A glossy flower decorates the middle of a fan's front guard. It doesn't move, but it is the foremost point of the fan itself, so a push of 30 N on the face lands on it.

It is glued to a flat round hub, 20 mm across with a 0.7 mm rounded edge. In the hub's centre stands a peg, 3 mm in diameter and 2.2 mm high, with a moulding stub of up to 0.5 mm on its end. The air openings begin 12 mm from the centre, and the flower should not cover them. It may stand up to 8 mm high.

It is handled daily and sees dry air up to 40 °C. We need 200,000 a year.

I mould it in acrylic, in a polished cavity, because gloss is the point of this piece.

Five domed petals surround a raised eye. The petals end 11.9 mm from the centre, just inside the air openings, and the eye stands 6.7 mm high. Each petal has three creases 0.35 mm deep, which run up from the eye and leave no undercut.

The back is flat, so a push goes straight into the hub. Its centre hole is 3.3 mm wide for the 3 mm peg and 2.8 mm deep, which leaves 0.6 mm above the peg for the stub.

Solid petals would be thick lumps that sink as they cool. A round hollow in the back of each one thins them, and the flat left around the hollows takes the glue. The mould parts where the petals are widest, 1.2 mm above the back.

CAD program (CadQuery, mm):

```python
"""Flower."""

import cadquery as cq

PLAY = 0.15
GATE_ROOM = 0.6  # over the stub that a gate leaves
PEG_D, PEG_H = 3, 2.2
PETALS, PETAL_R, PETAL_AT, PETAL_Z, EYE_R, EYE_Z = 5, 4.6, 7.3, 1.2, 3.9, 2.8
CREASE_ANGLES, CREASE_RISE, CREASE_DEPTH = (150, 180, 210), 52, 0.35

petal = cq.Workplane("XY").sphere(PETAL_R)
# Three creases run up from the eye, each the shape of a sharp-edged wheel
r = 3.6
wheel = (
    cq.Workplane("XY")
    .polyline([(0, -1.6), (r - 2, -1.6), (r, 0), (r - 2, 1.6), (0, 1.6)])
    .close()
    .revolve(360, (0, 0), (0, 1))
    .translate((PETAL_R + r - CREASE_DEPTH, 0, 0))
    .rotate((0, 0, 0), (0, 1, 0), -CREASE_RISE)
)
for a in CREASE_ANGLES:
    petal = petal.cut(wheel.rotate((0, 0, 0), (0, 0, 1), a))

flower = (
    cq.Workplane("XY")
    .circle(PETAL_AT - 1.6)
    .extrude(EYE_Z + 0.2)
    .union(cq.Workplane("XY", origin=(0, 0, EYE_Z)).sphere(EYE_R))
)
petal = petal.translate((PETAL_AT, 0, PETAL_Z))
for i in range(PETALS):
    flower = flower.union(petal.rotate((0, 0, 0), (0, 0, 1), 90 + i * 360 / PETALS))
size = 4 * (PETAL_AT + PETAL_R)
flower = flower.intersect(cq.Workplane("XY").box(size, size, size, centered=(True, True, False)))

# Peg hole, with room for the grille's gate, and cored petals
flower = flower.cut(cq.Workplane("XY").circle(PEG_D / 2 + PLAY).extrude(PEG_H + GATE_ROOM))
flower = flower.cut(
    cq.Workplane("XY", origin=(0, 0, -0.2)).polarArray(PETAL_AT, 90, 360, PETALS).sphere(PETAL_R - 2)
)

result = flower
```
